The blade of a small smoothing plane lies bevel down on a 45 degree bed and is clamped there. Distances run up the blade from its cutting edge.

- It cuts at least 25 mm wide, through an opening of 31.4 mm.
- The bed backs it from 7.8 mm upward.
- At 37.8 mm a fixed clamp screw with a 9.4 mm head stands through it. The blade must lift off over that head.
- At 51.3 mm a 6 mm screw holds a second plate on top. Its 14 mm head lies underneath, and must pass through the blade somewhere without being unscrewed. The plate is reset as the blade wears.
- At 65.3 mm a lever 4.8 mm wide passes through and moves 1.5 mm each way.
- At least 10 mm can be ground away over its life.
- Length at most 130 mm. Hardwood, with a push of 100 N. 500 a year.

An edge for hardwood that owners hone themselves points to O1 tool steel at 60 HRC. The blank is laser cut from 3 mm sheet, hardened, then ground on both faces to 2.8 mm. It is 30 mm wide, which leaves 0.7 mm at each side of the opening. The 25 degree bevel on a 45 degree bed gives 20 degrees of clearance.

One slot serves all three things that pass through. It is 10 mm wide, clears the 9.4 mm head, and still leaves the 14 mm head 2 mm of bearing at each side. It runs between centres 26.8 and 90.8 mm from the edge, so the upper plate can be reset as the blade shortens.

The lower end opens into a 14.6 mm eye for the 14 mm head. Between bevel and eye there are 13 mm to grind away. The blade is 116 mm long and narrows to an arched top.

The model, in CadQuery:

```python
"""Iron. x runs up the blade and the cutting edge is at x = -2.8, so distances from the edge are x + 2.8. The face z = 0 lies on the bed."""

from math import radians, tan
import cadquery as cq

BED_ANGLE = 45
IRON_W, IRON_T, IRON_SHOULDER, IRON_CORNER, IRON_TOP, IRON_TOP_W = 30, 2.8, 92, 112, 113.5, 20.5
BEVEL, SLOT, SLOT_W, EYE_D = 25, (24, 88), 10, 14.6
EDGE = -IRON_T / tan(radians(BED_ANGLE))


def blade_plan(start, shoulder, corner, top, top_w):
    """Outline of the iron: parallel sides, tapered shoulders and an arched top."""
    w = IRON_W / 2
    return (
        cq.Workplane("XY")
        .moveTo(corner, top_w / 2)
        .lineTo(shoulder, w)
        .lineTo(start, w)
        .lineTo(start, -w)
        .lineTo(shoulder, -w)
        .lineTo(corner, -top_w / 2)
        .threePointArc((top, 0), (corner, top_w / 2))
        .close()
    )


slot = (
    cq.Workplane("XY")
    .center(sum(SLOT) / 2, 0)
    .slot2D(SLOT[1] - SLOT[0] + SLOT_W, SLOT_W)
    .extrude(IRON_T)
)
eye = cq.Workplane("XY").center(SLOT[0], 0).circle(EYE_D / 2).extrude(IRON_T)
bevel = (
    cq.Workplane("XZ")
    .polyline([(EDGE, IRON_T), (EDGE, 0), (EDGE + IRON_T / tan(radians(BEVEL)), 0)])
    .close()
    .extrude(IRON_W, both=True)
)

iron = (
    blade_plan(EDGE, IRON_SHOULDER, IRON_CORNER, IRON_TOP, IRON_TOP_W)
    .extrude(IRON_T)
    .edges("|Z")
    .edges(">X")
    .fillet(1)
    .cut(slot)
    .cut(eye)
    .cut(bevel)
)

result = iron
```
